A sensor column on a driverless pallet truck is a steel channel, open to the rear, with the leads of lidar, cameras and screen inside. The opening needs a removable back.

- Column: inner faces of the flanks 204 apart; rear edges 120 behind the front face.
- Room in height: from 772 above the floor, where a lower cover ends, to 1,733, where the column's cap begins.
- Screws: M5, put in from outside through the flanks, 20 ahead of the rear edges, at heights 940, 1,270 and 1,600 on both sides. Nobody can hold a nut inside once the back is in place.
- The back should also stiffen the open column against twisting.
- 120 a year, for indoor use.

To stiffen the column, the back has to be tied to both flanks along its length. A flat lid can't reach screws that come in from the side, so I fold it to a shallow channel with two legs that lie against the flanks.

It is S235, 3 thick, laser cut and folded with an inside radius of 3. Over the legs it measures 203, 1 less than the column's inner width, and its face is flush with the rear edges. At the full 204 it would jam between the flanks: at about 0.08 each, the coats on the four touching faces alone take 0.3. At 203 about 0.7 of play is left, and the screws draw the flanks against the legs. The legs are 32 deep, which puts the screw line at 20 well inside them and leaves the column free for leads.

Each leg has three 7 mm holes that centre M5 weld nuts. The nuts are fixed before coating, so the six screws need only one hand and one tool from outside.

The back runs from 776 to 1,729. That leaves 4 at each end, enough to lift it out to the rear without disturbing the cap or the lower cover.

CAD program (build123d, mm):

```python
"""Column back. ."""

from build123d import *

def symmetric(*half):
    """An outline from its right half, which is listed from the bottom up."""
    return [*half, *[(-p[0], *p[1:]) for p in reversed(half)]]


COLUMN_HALF = 105
COLUMN_D = 120
COLUMN_T = 3
COLUMN_TOP = 1733
BACK_FOOT, BACK_LEG, BACK_SCREWS = 776, 32, [(COLUMN_D - 20, z) for z in (940, 1270, 1600)]
BACK_PLAY = 0.5  # between each leg and its flank, before coating
WELD_NUTS = {5: (10, 4, 7), 6: (11, 5, 8)}  # DIN 929: across flats, height, and the hole that takes its collar
ABOVE = (Align.CENTER, Align.CENTER, Align.MIN)
CUT = Mode.SUBTRACT


def outline(points, mode=Mode.ADD):
    """A polygon in the open sketch; a third number rounds that corner."""
    with BuildSketch(mode=Mode.PRIVATE) as shape:
        Polygon(*[p[:2] for p in points], align=None)
        for p in points:
            if len(p) > 2 and p[2]:
                fillet(shape.vertices().sort_by_distance((*p[:2], 0))[0], p[2])
    add(shape.sketch, mode=mode)


def inset_line(points, t):
    """An open polyline, moved by t to its left."""
    line = [Vector(*p[:2]) for p in points]
    normals = [Vector(0, 0, 1).cross(b - a).normalized() for a, b in zip(line, line[1:])]
    moved = [p + (m + n) * (t / (1 + m.dot(n))) for p, m, n in zip(line, normals[:1] + normals, normals + normals[-1:])]
    return [(p.X, p.Y) for p in moved]


def strip(points, t, r):
    """The section of a folded sheet whose outside runs anticlockwise through the points; r is the inside radius."""
    bent = lambda line, radius: [line[0], *[(*p, radius) for p in line[1:-1]], line[-1]]
    outline(bent(points, r + t) + bent(inset_line(points, t), r)[::-1])


def drilled(d, start, way, depth, point=False):
    """A hole in the open part; a blind one ends in the drill's point."""
    with Locations(Plane(start, z_dir=way)):
        Cylinder(d / 2, depth, align=ABOVE, mode=CUT)
        if point:
            with Locations((0, 0, depth)):
                Cone(d / 2, 0, 0.3 * d, align=ABOVE, mode=CUT)


half = COLUMN_HALF - COLUMN_T - BACK_PLAY
BACK_LINE = symmetric((half, COLUMN_D - BACK_LEG), (half, COLUMN_D))

with BuildPart() as back:
    with BuildSketch(Plane.XY.offset(BACK_FOOT)):
        strip(BACK_LINE, COLUMN_T, COLUMN_T)
    extrude(amount=COLUMN_TOP - 4 - BACK_FOOT)
    for y, z in BACK_SCREWS:
        drilled(WELD_NUTS[5][2], (-half, y, z), (1, 0, 0), 2 * half)

result = back.part
```
